People will be touched by this serving robot's front, so the front must be soft and must report the touch.

- It goes on the front skirt, a half-oval in plan. The skirt's face is drawn from 225 mm ahead of the axle at a height of 15 mm to 220 mm at 110 mm. Its half-width is 190 and 192 mm there. The skirt itself ends 23 mm above the floor at the nose and 25 mm beside the axle.
- A pressure-sensitive strip, 16 mm high and 1 mm thick, is stuck to the skirt, centred 56 mm above the floor. It runs round the front to 15 mm ahead of the axle on each side, and closes at 5 N.
- A touch of 20 N anywhere along it must close the strip; resting contact must not.
- After that the front should go on yielding by 10 mm or so.
- It may reach 265 mm ahead of the axle and 215 mm to each side, and must stay 20 mm clear of the floor.
- Shoes, chair legs and mop water; 4,000 a year.

Two demands pull apart here: a light touch must reach the strip, yet the nose must still give afterwards. A solid section would do only the first. So the front is a shell with 3 mm walls (2.5 mm in the sloping upper one, 2.4 mm at the sloping ends) over a hollow, and a single 3 mm rib behind the crease bears on the strip. About 10 N should close it, which needs a test. Then the rib folds. That leaves 12 mm of give: 19 mm less 3 for the wall, 1 for the strip and 3 for the folded rib.

The crease stands 242 mm ahead of the axle at 56 mm height, level with the strip and 19 mm off the skirt, ahead and to the sides alike. That takes a half-width of 210 mm at the crease and 203 mm at the lower edge. With 194 mm the crease would stand only 11.6 mm off the skirt where it faces 45° to the side, and leave under 5 mm of give. Above and below the hollow the rubber is solid and gives lips for tape.

The hollow runs back to 10 mm ahead of the axle, past the strip's ends, so that the rib bears on the whole strip. Solid rubber over the strip's ends would be more than 10 mm thick and rest on the skirt above and below the strip, so a light touch would hardly reach it. A play of 0.3 mm keeps the rib off the strip at rest.

From 24 mm ahead of the axle the ends slope down to about 2 mm off the skirt, so that no chair leg hooks there when the robot backs off. The hollow narrows with them: at the strip's ends the slope stands 11 mm off the skirt, which leaves 4 mm of give. Only these ends, which face sideways, are firmer; whether 20 N on them closes the strip needs a test too.

EPDM withstands water and cleaners. It is compression moulded over a core shaped like the skirt, and the core draws out to the rear. The hollow's ends hold it by about 14 mm on each side, so the soft arms are spread to free it.

The part in CadQuery (millimetres):

```python
"""Bumper. A soft shell, taped on by its lips. About 10 N on the crease should close the strip; then the rib folds, and the front gives another 12 mm."""

import math
import cadquery as cq

WALL = 3  # moulded covers
SPAN = 300  # cuts across the robot reach this far to each side
FRONT_SKIRT = [(15, 225, 190, 2.05), (110, 220, 192, 2.05), (220, 211, 191, 2.05)]
BUMPER = [(26, 237, 203, 2.05), (56, 242, 210, 2.05), (82, 224, 193, 2.05)]
BUMPER_END_X = -3
BUMPER_SLOPE = [(-50, 227), (0, 191)]  # a line in plan, x and y, along which the ends slope down to the skirt
BUMPER_HOLLOW, BUMPER_HOLLOW_END_X, BUMPER_RIB = (31, 71), -10, 3  # from z, to z; a rib behind the crease bears on the strip
STRIP_Z, STRIP_H, STRIP_T, STRIP_PLAY, STRIP_END_X = BUMPER[1][0], 16, 1, 0.3, -15  # contact strip in the bumper


def oval(angle, n):
    """A point of the unit oval of fullness n: 2 is a circle, 3 is full."""
    c, s = math.cos(math.radians(angle)), math.sin(math.radians(angle))
    k = (abs(c) ** n + abs(s) ** n) ** (-1 / n)
    return c * k, s * k


def half_drum(rows, way, inset=0, ruled=False):
    """The front (way -1) or rear (way 1) half of the base; it leans in from the seam, for draft."""
    sections = []
    for z, length, half, n in rows:
        points = [cq.Vector(way * ((length - inset + 4) * rise - 4), (half - inset - WALL * rise) * side, z) for side, rise in (oval(a, n) for a in range(0, 181, 10))]
        ends = [cq.Vector(way * length, -WALL, 0) * math.radians(10), cq.Vector(-way * length, -WALL, 0) * math.radians(10)]
        arch = cq.Edge.makeSpline(points, tangents=ends, parameters=list(range(len(points))), scale=False)
        sections.append(cq.Wire.assembleEdges([arch, cq.Edge.makeLine(points[-1], points[0])]))
    return cq.Workplane(obj=cq.Solid.makeLoft(sections, ruled))


def slab(points):
    """A side profile of straight lines, run right across the robot."""
    return cq.Workplane("XZ").polyline(points).close().extrude(SPAN, both=True)


def beyond(x, way):
    """All that lies behind (way 1) or ahead of (way -1) x."""
    return slab([(x, -100), (x, 1300), (way * 2 * SPAN, 1300), (way * 2 * SPAN, -100)])


def front_drum(inset=0):
    return half_drum(FRONT_SKIRT, -1, inset)


def belt(low, high, end):
    """All that lies between two heights, and ahead of x = end."""
    return slab([(-SPAN, low), (end, low), (end, high), (-SPAN, high)])


def strip_room(grow=0):
    return front_drum(-STRIP_T - grow).intersect(
        belt(STRIP_Z - STRIP_H / 2 - 2 * grow, STRIP_Z + STRIP_H / 2 + 2 * grow, STRIP_END_X + 2 * grow)
    )


def past_slopes(inset=0):
    """All that lies outside the sloping ends, left and right."""
    (x0, y0), (x1, y1) = BUMPER_SLOPE
    return (
        cq.Workplane("XY")
        .polyline([(x0, y0 - inset), (x1, y1 - inset), (x1, SPAN), (x0, SPAN)])
        .close()
        .extrude(100)
        .mirror("XZ", union=True)
    )


hollow = (
    half_drum(BUMPER, -1, WALL, ruled=True)
    .cut(past_slopes(WALL))  # the hollow narrows with the ends
    .intersect(belt(*BUMPER_HOLLOW, BUMPER_HOLLOW_END_X))
    .cut(belt(STRIP_Z - BUMPER_RIB / 2, STRIP_Z + BUMPER_RIB / 2, 0))
)

bumper = half_drum(BUMPER, -1, ruled=True).cut(hollow)
for cut in (past_slopes(), beyond(BUMPER_END_X, 1), front_drum(-0.1), strip_room(STRIP_PLAY)):
    bumper = bumper.cut(cut)

result = bumper
```
